The seat holds one rubber suction cup of a glass lifter on its cross bar. Take z away from the glass from the centre of the rubber's flat back, and x along the bar. The bar is 60 mm deep and 40 mm high, with 40.9 mm long bolt sleeves; an M10 bolt crosses it 30 mm behind its near face. Four M6 x 20 screws come from the glass side at (±30, ±48) and reach 9 mm in. A valve with a hollow G1/4 screw, 9 mm of thread, sits at (0, 55), and an M5 screw for a dust cover's cord at (0, -75). The glass presses with up to 4.8 kN on a rubber ring of 69 to 88 mm radius, and may pull 1 kN along its own plane. Wet shop; 1,200 a year.

A disc with cheeks, ribs and bosses would waste most of a solid block, and 1,200 a year justifies a pattern. I sand cast it in A356 with 2° draft and mill only the working faces.

The disc is 180 mm across, so it backs the rubber ring out to its 88 mm radius. It is 9 mm thick, with eight ribs of about 5 mm to carry the ring's load inward.

Two cheeks straddle the bar in a 41 mm slot, which closes on the 40.9 mm sleeve. The slot's floor is at z 11, which puts the bolt at z 41. Above z 27 the cheeks are milled to 8.5 mm thick, parallel for the washers, and their tops are chamfered to lead the bar in.

The M6 holes are blind in 21 mm high bosses, so no air leaks through them. The valve's boss is 24 mm across, with 12 mm of thread.

CAD program (CadQuery, mm):

```python
"""Cup seat."""

from math import radians, sqrt, tan
import cadquery as cq

G14 = 13.16
BAR_H = 40
BAR_D = 60
CUP_BOLT_HOLE = 11
SHAFT_BORE = 11.8
SEAT_D, SEAT_T, SEAT_FLOOR, SEAT_DRAFT, SEAT_EDGE_R, SEAT_ROOT_R = 180, 9, 11, 2, 3, 2.5
CHEEK_L, CHEEK_H, CHEEK_OUT, CHEEK_ROOT, CHEEK_STEP, CHEEK_LEAD = 152, 58, 29, 32, 27, 2
SEAT_SLOT, SEAT_BOLT_Z = BAR_H + 1, SEAT_FLOOR + BAR_D / 2
SEAT_BOSS_D, SEAT_BOSS_H, SEAT_PORT_Y, SEAT_PORT_D = 16, 21, 55, 24
ANCHOR_Y, ANCHOR_D, ANCHOR_H, ANCHOR_THREAD = -75, 11, 16, 10  # a screw for the cord of the cup's dust cover
SEAT_RIBS, RIB_T, SEAT_SCREW_Y, SEAT_THREAD = (30, 54), 5, 48, 13
SEAT_SCREWS = [(i * SEAT_RIBS[0], j * SEAT_SCREW_Y) for i in (-1, 1) for j in (-1, 1)]
PIPE_THREAD_L = 12


def rooted(features, sunk):
    """Features blended into the seat's disc; the blend runs out just under its face."""
    top = SEAT_T - sunk
    part = cq.Workplane("XY").circle(SEAT_D / 2 - SEAT_EDGE_R - 0.5).extrude(top).union(features)
    disc = part.faces("|Z").filter(lambda f: abs(f.Center().z - top) < 0.01).val()
    edges = [edge for wire in disc.innerWires() for edge in wire.Edges()]
    return part.newObject(edges).fillet(SEAT_ROOT_R)


def seat_casting():
    """The ribbed seat as cast."""
    lean, rim = tan(radians(SEAT_DRAFT)), SEAT_D / 2

    top, rise = CHEEK_H + 1, (CHEEK_H + 1 - SEAT_T) * lean
    section = (
        cq.Workplane("YZ")
        .polyline([(-CHEEK_ROOT, SEAT_T), (CHEEK_ROOT, SEAT_T), (CHEEK_ROOT - rise, top), (rise - CHEEK_ROOT, top)])
        .close()
        .extrude(CHEEK_L, both=True)
    )
    cheeks = (
        cq.Workplane("XZ")
        .moveTo(-CHEEK_L / 2, SEAT_T)
        .threePointArc((0, CHEEK_H), (CHEEK_L / 2, SEAT_T))
        .close()
        .extrude(CHEEK_ROOT, both=True)
        .intersect(section)
    )

    bosses = cq.Workplane("XY")
    for x, y, d, h in [
        *[(x, y, SEAT_BOSS_D, SEAT_BOSS_H) for x, y in SEAT_SCREWS],
        (0, SEAT_PORT_Y, SEAT_PORT_D, SEAT_BOSS_H),
        (0, ANCHOR_Y, ANCHOR_D, ANCHOR_H),
    ]:
        bosses.add(cq.Solid.makeCone(d / 2 + 1, d / 2, h - 1, cq.Vector(x, y, 1)))

    ribs = cq.Workplane("XY")
    root, crest = CHEEK_OUT - 3, SEAT_BOSS_H - 2
    for x in [s * r for r in SEAT_RIBS for s in (1, -1)]:
        toe = sqrt((rim - 9) ** 2 - x * x)
        for s in (1, -1):
            ribs.add(
                cq.Workplane("XY", origin=(x, s * (root + toe) / 2, SEAT_T - 1))
                .rect(RIB_T + 1, toe - root)
                .workplane(offset=crest - (SEAT_T - 1))
                .center(0, -s * 16 / 2)
                .rect(RIB_T - 1, toe - 16 - root)
                .loft()
            )

    return (
        cq.Workplane("XZ")
        .polyline([(0, 0), (rim, 0), (rim - SEAT_T * lean, SEAT_T), (0, SEAT_T)])
        .close()
        .revolve(360, (0, 0), (0, 1))
        .edges(">Z")
        .fillet(SEAT_EDGE_R)
        .union(rooted(cheeks, 0).add(rooted(bosses, 0.1)).add(rooted(ribs, 0.2)))
    )


slot = cq.Workplane("XY", origin=(0, 0, SEAT_FLOOR)).rect(SEAT_D, SEAT_SLOT).extrude(CHEEK_H)
steps = (
    cq.Workplane("XY", origin=(0, 0, CHEEK_STEP))
    .pushPoints([(0, s * (CHEEK_OUT + 5)) for s in (1, -1)])
    .rect(SEAT_D, 10)
    .extrude(CHEEK_H)
)
# leads the bar in
lead = (
    cq.Workplane("YZ")
    .polyline([
        (-SEAT_SLOT / 2, CHEEK_H - CHEEK_LEAD),
        (SEAT_SLOT / 2, CHEEK_H - CHEEK_LEAD),
        (SEAT_SLOT / 2 + 2 * CHEEK_LEAD, CHEEK_H + CHEEK_LEAD),
        (-SEAT_SLOT / 2 - 2 * CHEEK_LEAD, CHEEK_H + CHEEK_LEAD),
    ])
    .close()
    .extrude(CHEEK_L, both=True)
)
bolt = cq.Workplane("XZ", origin=(0, 0, SEAT_BOLT_Z)).circle(CUP_BOLT_HOLE / 2).extrude(SEAT_D / 2, both=True)

seat = seat_casting().cut(slot).cut(steps).cut(lead).cut(bolt)

seat = (
    seat.copyWorkplane(cq.Workplane("XY", origin=(0, 0, ANCHOR_H)))
    .pushPoints([(0, ANCHOR_Y)])
    .circle(5 / 2)
    .cutBlind(-ANCHOR_THREAD)  # M5
    .pushPoints([(0, ANCHOR_Y)])
    .circle(4.2 / 2)
    .cutBlind(-(ANCHOR_THREAD + 2))
)
seat = (
    seat.copyWorkplane(cq.Workplane("XY"))
    .pushPoints(SEAT_SCREWS)
    .circle(6 / 2)
    .cutBlind(SEAT_THREAD)  # M6
    .pushPoints(SEAT_SCREWS)
    .circle(5 / 2)
    .cutBlind(SEAT_THREAD + 3)
)
seat = (
    seat.copyWorkplane(cq.Workplane("XY", origin=(0, 0, SEAT_BOSS_H)))
    .pushPoints([(0, SEAT_PORT_Y)])
    .circle(SHAFT_BORE / 2)
    .cutBlind(-SEAT_BOSS_H)
    .pushPoints([(0, SEAT_PORT_Y)])
    .circle(G14 / 2)
    .cutBlind(-PIPE_THREAD_L)
)

result = seat
```
